- Job: close the opening in the top of a drone's body, carry the flight boards that hang below it, and pass their heat to the air above.
- Datum: centre of the body plate, x across, y along.
- Body plate: 3 mm laminate. Its opening is 64 x 162 mm, cut into by arcs of 84.5 mm radius about (±103, ±79). The plate itself ends at arcs of 77.2 mm about the same points.
- M3 screws pass through lands in the opening at (±35, ±26) and (±16.7, ±84.5).
- Boards: M3 on a 30.5 mm square, or on a 20 mm square, both centred.
- A sprung deck moves 4 mm above the body plate, so only screw heads may stand above its top face.
- Heat: a four-channel speed controller and an 8 W video unit.
- Outdoors, dry. 100 a year.

Heat decides the material. Laminate would insulate the boards, so I use 5052 aluminium. I leave it bare to save a process, not to help the heat: anodising is too thin to hinder it and would radiate more, but in flight the moving air carries most of it away.

The top has to stay flush. At 1.5 mm, half the body plate's thickness, the sheet can lie in a rebate and still leave 1.5 mm of laminate under its edge. Apart from its ears, the outline is 73 x 170 mm with arcs of 83 mm, which gives a seat 4.5 mm wide along the sides, 4 mm at the ends and 1.5 mm at the waist. That narrow waist is acceptable because the eight screws hold the plate, each through a rounded ear of 4 mm radius.

Both board patterns are cut, so either size of stack fits. All sixteen holes are 3.3 mm, which leaves M3 screws some play between two plates. The part is flat with through holes only, so a laser cuts it complete and it needs only deburring.

The model, in FreeCAD:

```python
"""Electronics plate."""

import math
import FreeCAD as App
import Part
from FreeCAD import Vector

M3_HOLE = 3.2
MOTOR_X, MOTOR_Y = 103, 79
CORNERS = [(-1, -1), (1, -1), (1, 1), (-1, 1)]
BAY_POSTS = [(35, 26), (16.7, 84.5)]
SINK_T = 1.5
SINK = (73, 170)
SINK_R = 83
SINK_EAR_R = 4
SINK_ROUND = 2
STACK, SMALL_STACK = 30.5, 20  # flight stack patterns, M3


def four(*points):
    """Each point in all four quarters."""
    return [(a * x, b * y) for x, y in points for a, b in CORNERS]


BAY_SCREWS = four(*BAY_POSTS)
STACK_SCREWS = four((STACK / 2, STACK / 2))


def crossing(c1, r1, c2, r2):
    """Where two circles cross, on the left of the way from c1 to c2."""
    way = c2 - c1
    d = way.Length
    along = (r1**2 - r2**2 + d**2) / (2 * d)
    aside = math.sqrt(r1**2 - along**2)
    return c1 + way * (along / d) + Vector(-way.y, way.x, 0) * (aside / d)


def short_arc(center, radius, start, end):
    """Three points of the shorter arc from start to end."""
    middle = (start + end) * 0.5 - center
    return start, center + middle * (radius / middle.Length), end


def sink_plan():
    """The bay's plan: a rectangle that the four rotor circles cut into, with a round at each post and every corner rounded."""
    half_x, half_y = SINK[0] / 2, SINK[1] / 2
    motor = Vector(MOTOR_X, MOTOR_Y, 0)
    side_ear, end_ear = [Vector(x, y, 0) for x, y in BAY_POSTS]
    reach = SINK_EAR_R + SINK_ROUND
    inner = SINK_R - SINK_ROUND

    # centres of the corner rounds in one quarter, from the long side to the short end
    x = half_x + SINK_ROUND
    c1 = Vector(x, side_ear.y - math.sqrt(reach**2 - (x - side_ear.x) ** 2), 0)
    c2 = crossing(side_ear, reach, motor, inner)
    c3 = crossing(motor, inner, end_ear, reach)
    y = half_y + SINK_ROUND
    c4 = Vector(end_ear.x - math.sqrt(reach**2 - (y - end_ear.y) ** 2), y, 0)

    # points at which the rounds touch their neighbours
    p1 = Vector(half_x, c1.y, 0)
    p2 = side_ear + (c1 - side_ear) * (SINK_EAR_R / reach)
    p3 = side_ear + (c2 - side_ear) * (SINK_EAR_R / reach)
    p4 = motor + (c2 - motor) * (SINK_R / inner)
    p5 = motor + (c3 - motor) * (SINK_R / inner)
    p6 = end_ear + (c3 - end_ear) * (SINK_EAR_R / reach)
    p7 = end_ear + (c4 - end_ear) * (SINK_EAR_R / reach)
    p8 = Vector(c4.x, half_y, 0)

    arcs = [
        short_arc(c1, SINK_ROUND, p1, p2),
        (p2, side_ear + Vector(SINK_EAR_R, 0, 0), p3),
        short_arc(c2, SINK_ROUND, p3, p4),
        short_arc(motor, SINK_R, p4, p5),
        short_arc(c3, SINK_ROUND, p5, p6),
        (p6, end_ear + Vector(0, SINK_EAR_R, 0), p7),
        short_arc(c4, SINK_ROUND, p7, p8),
    ]

    # counterclockwise, each quarter followed by the straight edge to the next
    edges = []
    for a, b in CORNERS:
        quarter = [[Vector(a * p.x, b * p.y, 0) for p in arc] for arc in arcs]
        if a * b < 0:
            quarter = [arc[::-1] for arc in reversed(quarter)]
        edges += [Part.Arc(*arc).toShape() for arc in quarter]
        end = quarter[-1][-1]
        if a * b > 0:
            edges.append(Part.makeLine(end, Vector(-end.x, end.y, 0)))
        else:
            edges.append(Part.makeLine(end, Vector(end.x, -end.y, 0)))
    return Part.Face(Part.Wire(edges))


def make_electronics_plate():
    plate = sink_plan().extrude(Vector(0, 0, SINK_T))
    screws = BAY_SCREWS + STACK_SCREWS + four((SMALL_STACK / 2, SMALL_STACK / 2))
    holes = [Part.makeCylinder((M3_HOLE + 0.1) / 2, SINK_T + 2, Vector(x, y, -1)) for x, y in screws]
    return plate.cut(holes)


result = make_electronics_plate()
Part.show(result)
```
